- Insulating body of a three-pole 630 A, 690 V fuse switch. It holds six live contacts and the hinge of a swinging cover. Datum: centre of the back, y toward the handle, z forward.
- Panel: M10 screws at x ±82, y ±25.
- Contacts at x 0 and ±82, at both ends: bars 40 wide, underside at z 25; M12 bolt heads (18 across flats, 7.5 high) at y ±105, tightened to 28 Nm; two 4.8 mm tapping screws 38 apart at y ±80.
- Hinge: 4 mm steel arms in planes x ±119, hooks of 16 bore, axis y -120, z 72. Open at 73°, each arm's shank lies level, its edge 15 in front of the axis, and must stop against 400 N pulled 265 from the axis. From the shank each arm runs in an arc of radius 39 to 58 about the axis. The hooks are slotted: they must stay on their journals until near 69°, where the cover lifts off toward the handle.
- The shut cover stands at z 93, x ±41 to 44, y 53 to 62.
- Two hoods have their tops at z 95 and hook under z 74 at x ±36, y 102 and -93. Their tabs, 4 wide and 2 deep, lie flush in the side walls and end at x ±126, y 50 and 86, and at x ±114, y -125.
- Fuses give off 144 W.
- 20,000 a year.

Hot live copper and steady clamping call for a thermoset, so the base is compression-moulded BMC with walls of about 4 mm and 0.5° draft.

Each bar rests on a bolt boss and two screw bosses. If the two screws took all 28 Nm across 38 mm, each would carry 737 N, so ribs 5 mm thick join the three bosses into a box. A hexagonal pocket of 18.5 mm holds the bolt head. All these holes are blind and leave the 4 mm floor closed under live metal.

The hinge journals are 15.6 mm across. The right one has 0.5 mm of side play each way and locates the cover; the left has 1.3 mm and lets its arm float. A cradle 0.3 mm outside each arm's arc keeps the slotted hook home. The open arms stop under bridges 22 to 30 mm from the axis. A central pull gives 53 Nm per arm and each bridge takes about 2 kN, so the side walls are doubled there.

Four vents 7 mm wide in each side let the heat out. Two posts carry the shut cover.

The model, in CadQuery:

```python
"""Base."""

from math import cos, radians, tan
import cadquery as cq

DRAFT = 0.5
PITCH = 82
POLES = (-PITCH, 0, PITCH)
SIDES = (-1, 1)
HALF_W, HALF_L, DECK = 127, 135, 95
BASE_WALL, FLOOR = 4, 4
VENT_W, VENT_Z, VENT_PITCH, VENTS = 7, (9, 70), 16.5, 4
GROOVE_Y = 106
CHANNEL_X, CHANNEL_END, CHANNEL_SILL = (115, 123), -45, 52
BRIDGE_Y, BRIDGE_PAD = (-108, -90), 8  # the pad under the bridge is the open stop
CORNER = [(-HALF_L - 2, 0), (-HALF_L + 12, 0), (-HALF_L - 1, 13)]
RIB_TOP = 24
BARRIER_X, BARRIER_Y = (36, 40.5), (45, 120)
CATCH_X, CATCH_Y, CATCH_Z = 38, 86, (66, 74)  # grooves for the shrouds' hooks
REST_Y, REST_Z = (54, 64), DECK - 2  # the shut cover stands on two posts here
FIX_D, FIX_PITCH, FIX_PAD_D, FIX_PAD_Z = 11, (2 * PITCH, 50), 40, 6  # for M10
MARK_X, MARK_Y, MARK_D = 15, 123, 9
PIVOT_Y = -120
PIVOT_Z = 72
JOURNAL_D, HINGE_PLAY, EYE_R = 16, 0.4, 15
SIDE_PLAY = {1: 0.5, -1: 1.3}  # the right journal locates the cover, the left one lets its arm float
BRIDGE_Z = PIVOT_Z + EYE_R
ARM_R = (39, 58)
ARM_X = 119
ARM_T = 4
PILOT_D = 4.2
MOUTH_W, MOUTH_FLARE = 9, 1
MOUTH_BACK = [(BRIDGE_Y[1] - 0.4, DECK), (BRIDGE_Y[1] + 3.7, 20.5)]
CHANNEL_MOUTHS = ([(-HALF_L - 9, DECK), (-HALF_L - 9, PIVOT_Z), (BRIDGE_Y[0] - 1.5, PIVOT_Z), (BRIDGE_Y[0], DECK)],
                  [*MOUTH_BACK, (-72, 35.5), (-61, CHANNEL_SILL), (CHANNEL_END + 1, CHANNEL_SILL), (CHANNEL_END + 1, DECK)])
CRADLE_R = ARM_R[1] + 0.3
CRADLE = [*MOUTH_BACK, (-84, 20.5), (-70, 34), (-61, CHANNEL_SILL - BASE_WALL), (CHANNEL_END - 2, CHANNEL_SILL - BASE_WALL), (CHANNEL_END - 2, CHANNEL_SILL), (-70, CHANNEL_SILL)]
BAR_W = 40
BAR_Z = 25
TERMINAL_Y = 105
NOTCH_X = 14.5
NOTCH_Y = 119
BAR_SCREW_X = 19
BAR_SCREW_Y = 80
BAR_EAR = 14
TIE_T, TIE_LINE = 5, [(-BAR_SCREW_X, BAR_SCREW_Y), (BAR_SCREW_X, BAR_SCREW_Y), (0, TERMINAL_Y)]  # the base's ribs under each bar
JAW_Y = 60
JAW_W = 30
SKIN = 2
HOOK_Y = {1: 102, -1: 93}
TAB_Y, TAB_W, TAB_END = {1: (50, 86), -1: (125,)}, 4, {1: 126, -1: 114}
FIN_X = (41.2, 44)
M12_HEAD_H = 7.5


def level(z):
    """A workplane at height z."""
    return cq.Workplane("XY", origin=(0, 0, z))


def pair(z, xs, ys):
    """Sketches a rectangle and its twin across x = 0 at height z."""
    centres = [(side * sum(xs) / 2, sum(ys) / 2) for side in SIDES]
    return level(z).pushPoints(centres).rect(abs(xs[1] - xs[0]), abs(ys[1] - ys[0]))


def web(points, xs, z, angle=DRAFT):
    """A (y, z) outline that fills xs at height z; it narrows upward by the draft, or downward if that is negative."""
    bottom, top = min(p[1] for p in points) - 1, max(p[1] for p in points) + 1
    low, high = (tan(radians(angle)) * (end - z) for end in (bottom, top))
    body = cq.Workplane("YZ").polyline(points).close().extrude(2 * HALF_W, both=True)
    wedge = (
        cq.Workplane("XZ")
        .polyline([(xs[0] + low, bottom), (xs[1] - low, bottom), (xs[1] - high, top), (xs[0] + high, top)])
        .close()
        .extrude(2 * HALF_L, both=True)
    )
    return body.intersect(wedge)


def vents(side):
    return (
        cq.Workplane("YZ", origin=(side * HALF_W, 0, sum(VENT_Z) / 2))
        .rarray(VENT_PITCH, 1, VENTS, 1)
        .slot2D(VENT_Z[1] - VENT_Z[0], VENT_W, 90)
        .extrude(-side * 6, taper=2)
    )


def catch_grooves(end):
    return (
        cq.Workplane("XZ", origin=(0, end * BARRIER_Y[1], 0))
        .pushPoints([(side * (CATCH_X - 4), sum(CATCH_Z) / 2) for side in SIDES])
        .rect(8, CATCH_Z[1] - CATCH_Z[0])
        .extrude(end * (BARRIER_Y[1] - CATCH_Y), taper=DRAFT)
    )


def journal(side):
    """Lies along x; the bevelled cheeks lead the arm in."""
    cheek, rim = ARM_T / 2 + SIDE_PLAY[side], JOURNAL_D / 2 + 1.5
    pin = cq.Workplane("YZ").circle((JOURNAL_D - HINGE_PLAY) / 2).extrude(4.5, both=True)
    for end in SIDES:
        pin = pin.union(
            cq.Workplane("XY")
            .polyline([(end * x, r) for x, r in ((cheek - 0.3, 0), (4.5, 0), (4.5, rim + 2), (cheek, rim))])
            .close()
            .revolve(360, (0, 0, 0), (1, 0, 0))
        )
    return pin


base = level(0).rect(2 * HALF_W - BASE_WALL, 2 * HALF_L).extrude(FLOOR, taper=DRAFT)

# side walls, doubled at the hinge
wall_x = HALF_W - BASE_WALL - 0.8
walls = (
    level(0)
    .polyline([
        (CHANNEL_X[0] - BASE_WALL, -HALF_L),
        (HALF_W, -HALF_L),
        (HALF_W, HALF_L),
        (HALF_W - 7, HALF_L),
        (HALF_W - 7, HALF_L - 12),
        (wall_x, HALF_L - 12),
        (wall_x, CHANNEL_END),
        (CHANNEL_X[0] - BASE_WALL, CHANNEL_END),
    ])
    .close()
    .extrude(DECK, taper=DRAFT)
)
base = base.union(walls).union(walls.mirror("YZ"))

# channels for the hinge arms
base = base.cut(pair(0, CHANNEL_X, (-HALF_L - 5, CHANNEL_END - BASE_WALL)).extrude(DECK, taper=DRAFT))

for side in SIDES:
    x = side * ARM_X
    # the open cover's arm stops under the front of this bridge
    base = base.union(
        cq.Workplane("YZ", origin=(x, 0, 0))
        .polyline([(BRIDGE_Y[0] - 1, BRIDGE_Z + 1), (BRIDGE_Y[1] - BRIDGE_PAD, BRIDGE_Z), (BRIDGE_Y[1] + 1, BRIDGE_Z), (BRIDGE_Y[1] + 1, DECK), (BRIDGE_Y[0] - 1, DECK)])
        .close()
        .extrude(5, both=True)
    )
    for mouth in CHANNEL_MOUTHS:
        base = base.cut(web(mouth, (x - MOUTH_W / 2, x + MOUTH_W / 2), DECK, -DRAFT))
    # lead-in for the arm
    base = base.cut(
        level(DECK)
        .center(x, (BRIDGE_Y[1] + CHANNEL_END + 2) / 2)
        .rect(MOUTH_W + 2 * MOUTH_FLARE, CHANNEL_END + 2 - BRIDGE_Y[1])
        .extrude(-6, taper=12)
    )
    cradle = (
        cq.Workplane("YZ", origin=(x, 0, 0))
        .polyline(CRADLE)
        .close()
        .extrude(5, both=True)
        .cut(cq.Workplane("YZ", origin=(x, PIVOT_Y, PIVOT_Z)).circle(CRADLE_R).extrude(6, both=True))
    )
    base = (
        base.union(cradle)
        .cut(vents(side))
        .cut(web(CORNER, (side * HALF_W - 6, side * HALF_W + 6), 0))
        .union(journal(side).translate((x, PIVOT_Y, PIVOT_Z)))
    )

# phase barriers
base = base.union(pair(0, (PITCH / 2 - 2, PITCH / 2 + 2), (-HALF_L, HALF_L)).extrude(RIB_TOP - 0.5, taper=DRAFT))
for end in SIDES:
    base = base.union(pair(FLOOR, BARRIER_X, [end * y for y in BARRIER_Y]).extrude(DECK - SKIN - FLOOR, taper=DRAFT))
base = base.union(pair(FLOOR, (BARRIER_X[1] - 2, FIN_X[1] + 1), REST_Y).extrude(REST_Z - FLOOR, taper=DRAFT))
for end in SIDES:
    base = base.cut(catch_grooves(end))
    # a screwdriver gets behind the hooks here
    base = base.cut(
        pair(DECK, (CATCH_X - 4, CATCH_X), (end * HOOK_Y[end] - 2, end * HOOK_Y[end] + 2))
        .extrude(CATCH_Z[1] - 1 - DECK, taper=DRAFT)
    )

terminals = [(x, end * TERMINAL_Y) for x in POLES for end in SIDES]
screws = [(x + side * BAR_SCREW_X, end * BAR_SCREW_Y) for x in POLES for side in SIDES for end in SIDES]

# ribs close each bar's three bosses to a box that takes the terminal's torque
tie = (
    level(FLOOR).polyline(TIE_LINE).close().offset2D(TIE_T / 2, "intersection").extrude(BAR_Z - FLOOR, taper=DRAFT)
    .cut(level(BAR_Z).polyline(TIE_LINE).close().offset2D(-TIE_T / 2, "intersection").extrude(FLOOR - BAR_Z, taper=DRAFT))
)
for x in POLES:
    for turn in (0, 180):
        base = base.union(tie.rotate((0, 0, 0), (0, 0, 1), turn).translate((x, 0, 0)))

# each bar lies on a boss round its bolt head, two screw bosses and a rib under the jaw
bosses = level(FLOOR).pushPoints(terminals).circle(16).extrude(BAR_Z - FLOOR, taper=DRAFT)
# room for a cable clamp's screw heads
clamp_room = (
    level(FLOOR)
    .pushPoints([(x + side * NOTCH_X, end * NOTCH_Y) for x in POLES for side in SIDES for end in SIDES])
    .circle(7)
    .extrude(BAR_Z - FLOOR, taper=-DRAFT)
)
base = (
    base.union(bosses.cut(clamp_room))
    .union(level(FLOOR).pushPoints(screws).circle(BAR_EAR / 2).extrude(BAR_Z - FLOOR, taper=DRAFT))
    .union(level(FLOOR).rarray(PITCH, 2 * JAW_Y - JAW_W + 2, 3, 2).rect(BAR_W - 4, 3.2).extrude(BAR_Z - FLOOR, taper=DRAFT))
)
base = (
    base.cut(level(BAR_Z).pushPoints(terminals).polygon(6, 2 * 9.25 / cos(radians(30))).extrude(-M12_HEAD_H - 0.4, taper=DRAFT))
    .cut(level(BAR_Z).pushPoints(terminals).circle(8).extrude(FLOOR - BAR_Z, taper=DRAFT))
    .cut(level(BAR_Z).pushPoints(screws).circle(PILOT_D / 2).extrude(-16, taper=DRAFT))
)

marks = [(x + side * MARK_X, end * MARK_Y) for x in POLES for side in SIDES for end in SIDES]
base = base.union(level(FLOOR).pushPoints(marks).circle(MARK_D / 2).extrude(0.4, taper=30))

base = (
    base.union(level(FLOOR).rarray(*FIX_PITCH, 2, 2).circle(FIX_PAD_D / 2).extrude(FIX_PAD_Z - FLOOR, taper=DRAFT))
    .cut(level(FIX_PAD_Z).rarray(*FIX_PITCH, 2, 2).circle(FIX_D / 2).extrude(-FIX_PAD_Z, taper=DRAFT))
)

# notches for the shrouds' tabs
for end in SIDES:
    for y in TAB_Y[end]:
        base = base.cut(
            pair(DECK, (TAB_END[end] - 5, TAB_END[end] + 3), (end * y - TAB_W / 2 - 0.2, end * y + TAB_W / 2 + 0.2))
            .extrude(-SKIN - 0.5, taper=DRAFT)
        )
base = base.cut(level(DECK).rarray(2 * HALF_W, 2 * GROOVE_Y, 2, 2).rect(4, 5).extrude(-36, taper=DRAFT))

result = base
```
